Design the wheel that turns one wiping pad of a window robot and lets the suction air through.
- Datum: pad axis, glass at Z 0.
- Steel hub on the drive shaft: hexagon 14 across flats from Z 10.5 to 17.5, round 11.5 from Z 9 to 19. It must never come loose.
- Pad holder, pushed on from below by hand: bore 98, ledge at Z 9.5 from radius 44 outward. Its 18 notches are 8.6 wide, with flared mouths; its barbs close over a face at Z 19, inside radius 48.85.
- Robot's base above: underside at Z 23, bearing boss 20.4 across down to Z 19.8. A round bead at radius 40 ends at Z 21.7 and runs on a felt ring, 6 wide and 3 thick, which turns with the wheel.
- Air enters the base at radius 29 to 37.
- Load: 1.7 N m peak, 28 N axial, 70 rpm.
- Damp air; 100,000 a year.

Torque comes in at a small steel hexagon and leaves at a rim almost 100 across. I mould the wheel in ABS straight over the hub. The plastic grips the six flats and closes over the step at each end, so the hub can't slip out either way. The boss is 24 across, which leaves 4 outside the hexagon's corners and still clears the air holes. At 19.6 it would leave 1.7, which is too thin for a hub that must never come loose: ABS shrinks by about 0.5% on to steel that doesn't give, which pulls the boss with some 10 MPa at the hub, and more at sharp corners, and window cleaner helps ABS to crack under such a strain. The steel sets the stretch, so the thicker wall hardly eases the pull at the hub, but on the boss's outside, which the cleaner wets, it falls from about 9 MPa to 6. The hexagon's corners have a radius of 1, which I ask of the hub's designer. The hubs go into the mould hot, and the first wheels are soaked in window cleaner to see whether they crack.

A 2 mm disc joins boss and rim. Six spokes and a ring at radius 33 stiffen it from below, with 0.7 radii at their roots. Six 15 mm holes between the spokes give the air about 1,060 mm².

The rim stands on the holder's ledge and has 0.15 of clearance in its bore. Six lugs, 8 wide, come to points whose 40 degree ramps steer them into the notches.

On top, two low ribs hold the felt ring. From Z 19 its 3 mm reach Z 22, so the bead squeezes it by 0.3.

The model, in build123d:

```python
"""Wheel."""

import math
from build123d import *

PILE = 6
COLLAR_R = 49
COLLAR_T = 2.1
SOLE_RECESS = 1.5
LEDGE_UNDER = PILE + SOLE_RECESS
FINGERS = 6
LUG_W = 8
LUG_RAMP = 40
WHEEL_R, WHEEL_Z, WHEEL_RIM_T, WHEEL_BOSS_D = 48.85, 19, 3.2, 24  # the boss is 4 thick outside the hub's corners
WHEEL_HUB_Z = 9
WHEEL_HUB_FLATS = 14
WHEEL_HUB_CORNER_R = 1  # sharp corners would start cracks in the boss
WHEEL_HUB_D = 11.5
WHEEL_HUB_STEP = 1.5
WHEEL_HOLE_D, WHEEL_HOLE_R, WHEEL_RIB_R = 15, 21, 33
SEAL_R = 40
SEAL_W = 6
SKIN = 2
RIB = 1.3
DRAFT = 0.7
ROOT_R = 0.7
FOOT = (Align.CENTER, Align.CENTER, Align.MIN)
CUT = Mode.SUBTRACT


def tan(degrees):
    return math.tan(math.radians(degrees))


def polar(r, degrees, about=(0, 0)):
    return about[0] + r * math.cos(math.radians(degrees)), about[1] + r * math.sin(math.radians(degrees))


def drafted(sketch, root, end, lean=DRAFT):
    """The sketch raised from height root to end, narrowing by the draft."""
    prisms = [Solid.extrude(face.moved(Pos(0, 0, root)), (0, 0, end - root)) for face in sketch.faces()]
    return [p.draft([f for f in p.faces() if abs(f.normal_at().Z) < 0.5], Plane((0, 0, root), z_dir=(0, 0, end - root)), lean) for p in prisms]


def level_edges(shape, z):
    """The edges that lie flat at this height."""
    return [e for e in shape.edges() if all(abs((e @ t).Z - z) < 0.001 for t in (0, 0.3, 1))]


def posts(places, d, root, end, mode=Mode.ADD):
    """Drafted round posts, or cored holes, that are d across at their end."""
    radii = d / 2 + abs(end - root) * tan(DRAFT), d / 2
    with Locations(*[(x, y, min(root, end)) for x, y in places]):
        Cone(*(radii if end > root else radii[::-1]), abs(end - root), align=FOOT, mode=mode)


def rounds(places, d, z0, z1, mode=Mode.ADD):
    """Straight pins or holes."""
    with Locations(*[(x, y, z0) for x, y in places]):
        Cylinder(d / 2, z1 - z0, align=FOOT, mode=mode)


def strips(lines, width):
    """A sketch of round-ended strips, each between two points."""
    with BuildSketch() as plan:
        for (x0, y0), (x1, y1) in lines:
            with Locations(((x0 + x1) / 2, (y0 + y1) / 2)):
                SlotCenterToCenter(math.hypot(x1 - x0, y1 - y0), width, rotation=math.degrees(math.atan2(y1 - y0, x1 - x0)))
    return plan.sketch


def hexagon(across, corner_r):
    with BuildSketch() as section:
        RegularPolygon(across / 2, 6, major_radius=False)
        fillet(section.vertices(), corner_r)
    return section.sketch


def turned(*profile):
    """The outline (radius, height) revolved about Z."""
    with BuildPart() as body:
        with BuildSketch(Plane.XZ):
            Polygon(*profile, align=None)
        revolve()
    return body.part


def lug_outline(play):
    """The corners (across, height) of one side of a pointed lug, from its tip up to its flank."""
    half, shoulder = LUG_W / 2 + play, WHEEL_Z - SKIN - play
    return [(0.2 + play, shoulder - (LUG_W / 2 - 0.2) * tan(LUG_RAMP)), (half, shoulder)]


def radial_bar(side, r0, r1):
    """A bar along X from r0 to r1, whose section is this side and its mirror image."""
    with BuildPart() as bar:
        with BuildSketch(Plane.YZ.offset(r0)):
            Polygon(*side, *[(-y, z) for y, z in side[::-1]], align=None)
        extrude(amount=r1 - r0)
    return bar.part


def wheel_hub_form():
    """The hub's outside: the wheel grips its hexagon, and closes over the steps at both ends."""
    with BuildPart() as form:
        rounds([(0, 0)], WHEEL_HUB_D, WHEEL_HUB_Z, WHEEL_Z)
        extrude(hexagon(WHEEL_HUB_FLATS, WHEEL_HUB_CORNER_R).moved(Pos(0, 0, WHEEL_HUB_Z + WHEEL_HUB_STEP)), WHEEL_Z - WHEEL_HUB_Z - 2 * WHEEL_HUB_STEP, dir=(0, 0, 1))
    return form.part


under, foot = WHEEL_Z - SKIN, LEDGE_UNDER + SKIN
with BuildPart() as wheel:
    add(turned((0, under), (WHEEL_R - WHEEL_RIM_T, under), (WHEEL_R - WHEEL_RIM_T + 0.15, foot), (WHEEL_R - 0.65, foot), (WHEEL_R - 0.15, foot + 1), (WHEEL_R, under), (WHEEL_R, WHEEL_Z), (0, WHEEL_Z)))
    posts([(0, 0)], WHEEL_BOSS_D, under + 1, WHEEL_HUB_Z)
    add(turned((WHEEL_RIB_R - 0.75, under), (WHEEL_RIB_R - 0.6, foot), (WHEEL_RIB_R + 0.6, foot), (WHEEL_RIB_R + 0.75, under)))
    add(drafted(strips([(polar(WHEEL_BOSS_D / 2 - 0.8, a), polar(WHEEL_R - SKIN + 0.2, a)) for a in range(0, 360, 60)], RIB + 0.2), under + 0.5, foot + 0.5))
    fillet([e for e in level_edges(wheel, under) if math.hypot(*list(e @ 0.5)[:2]) < WHEEL_R - 1], ROOT_R)
    with BuildSketch(Plane.XY.offset(WHEEL_Z)):  # the felt seal's groove
        for r, mode in ((SEAL_W / 2 + RIB, Mode.ADD), (SEAL_W / 2, CUT), (-SEAL_W / 2, Mode.ADD), (-SEAL_W / 2 - RIB, CUT)):
            Circle(SEAL_R + r, mode=mode)
    extrude(amount=1.5)
    with PolarLocations(0, FINGERS, 180 / FINGERS):  # lugs that drive the holder
        add(radial_bar([*lug_outline(0), (LUG_W / 2, WHEEL_Z)], WHEEL_R - SKIN, COLLAR_R + COLLAR_T - 0.3))
    rounds([polar(WHEEL_HOLE_R, a) for a in range(30, 360, 60)], WHEEL_HOLE_D, under, WHEEL_Z, CUT)
    add(wheel_hub_form(), mode=CUT)

result = wheel.part
```
